A flat ABS duct inside a robot vacuum carries air from the dust bin to the fan, and is open on top. Close it, airtight, for good. 50,000 a year.

x and y are from the robot's centre, heights from the floor. The duct's walls end at height 70 and are 1.6 mm thick there. Their inner edge runs through (49, −76.9), (49, −66) r8, (−34, −42) r12, (−40, −12) r20, (−40, 23), (−70, 23), (−79, −5) r20, (−79, −46) r16, (−49, −63) r8 and (−49, −76.9), where r is the corner's radius. A circle of radius 17.5 round (−53, 23), over the fan's eye, is part of the channel. The side at y −76.9 stays open toward the bin, and a foam gasket 2.5 mm thick is glued round that opening. The fan can pull 2,700 Pa below the room's pressure. The deck above has its underside at 74, so stay below 73.5.

The lid has to seal along a long, winding edge. ABS on ABS can be welded all round, with no screws or gasket, so I mould it in the same material.

It is a flat plate 1.8 mm thick that covers the walls. The channel is about 40 mm wide. Under 2,700 Pa, a strip of that span sags 5pL⁴/(384EI), or about 0.08 mm. At the mouth, where one edge is free, I expect a few tenths. Both are small, so it needs no ribs, and about 2.1 mm stay free under the deck once it is welded.

A low rib underneath, 1.2 mm wide and 1.2 deep, follows the walls 0.25 mm inside them. It drops into the channel and holds the lid in place for the weld. It stops 4 mm short of the opening toward the bin, so the mouth keeps its full height. The mould parts at the plate's underside, and the gate is at the fan's end, because a stub at the mouth would spoil the gasket's seat.

The weld is ultrasonic. With a flat underside on flat wall ends, the melt would start in patches and the seam could leak. So the underside has a pointed bead, 0.8 mm wide and 0.4 high, along the middle of the walls (0.8 mm outside their inner edge) and right up to the mouth on both sides. Its tip is 0.1 mm wide and melts first, all along the seam. Until then the lid stands 0.4 mm high, with the rib still 0.8 mm deep in the channel. The bead's section of 0.18 mm² spreads over the 1.6 mm wall to a film of about 0.1 mm, so the lid's top ends at about 71.9.

The model, in CadQuery:

```python
"""Duct lid."""

import cadquery as cq

OUTLET = (96, 8.6)
FAN_AT = (-53, 23)
DUCT_LID_Z = 70
DUCT_WALL = 1.8
DUCT_Y = -76.9
WELD_BEAD = (0.8, 0.4)  # width and height of the bead that melts in the weld
WELD_BEAD_AT = 0.8  # its middle, outside the walls' inner edge


def outline(*corners):
    """The wire of a polygon; a third number gives a corner its own radius."""
    points = [c[:2] for c in corners]
    sketch = cq.Sketch().polygon(points + points[:1])
    for x, y, *own in corners:
        if own:
            sketch = sketch.reset().vertices(cq.selectors.NearestToPointSelector((x, y, 0))).fillet(own[0])
    return sketch.reset().faces().val().outerWire()


x = OUTLET[0] / 2 + 1
way = outline(
    (x, DUCT_Y - 5),
    (x, -66, 8),
    (-34, -42, 12),
    (-40, -12, 20),
    (-40, FAN_AT[1]),
    (-70, FAN_AT[1]),
    (-79, -5, 20),
    (-79, -46, 16),
    (-x, -63, 8),
    (-x, DUCT_Y - 5),
)


def intake(grow, height, taper=0):
    """The channel from the bin's outlet to the fan's eye, its walls' inner edge moved outward by grow."""
    channel = (
        cq.Workplane("XY")
        .newObject([way])
        .toPending()
        .offset2D(grow, "intersection")
        .extrude(height, taper=taper)
    )
    # turned so that the seam of the round wall lies inside the channel
    eye = (
        cq.Workplane("XY")
        .circle(17.5 + grow)
        .extrude(height, taper=taper)
        .rotate((0, 0, 0), (0, 0, 1), -90)
        .translate((FAN_AT[0], FAN_AT[1], 0))
    )
    return channel.union(eye)


def before(y):
    """All that lies on the bin's side of y."""
    return cq.Workplane("XY").box(400, 200, 200).translate((0, y - 100, 0))


def weld_bead():
    """A pointed bead along the middle of the walls, drawn before it melts; its ends stand upright at the mouth."""
    width, high = WELD_BEAD
    bead = intake(WELD_BEAD_AT + width / 2, high, 41).cut(
        intake(WELD_BEAD_AT - width / 2, high, -41)
    )  # leaves a tip 0.1 wide
    return bead.mirror("XY").translate((0, 0, DUCT_LID_Z)).cut(before(DUCT_Y))


def make_duct_lid():
    lid = intake(DUCT_WALL, DUCT_WALL).translate((0, 0, DUCT_LID_Z)).cut(before(DUCT_Y))
    rib = (
        intake(-0.25, 1.2)
        .cut(intake(-1.45, 1.2))
        .translate((0, 0, DUCT_LID_Z - 1.2))
        .cut(before(DUCT_Y + 4))
    )
    return lid.union(rib).union(weld_bead())


result = make_duct_lid()
```
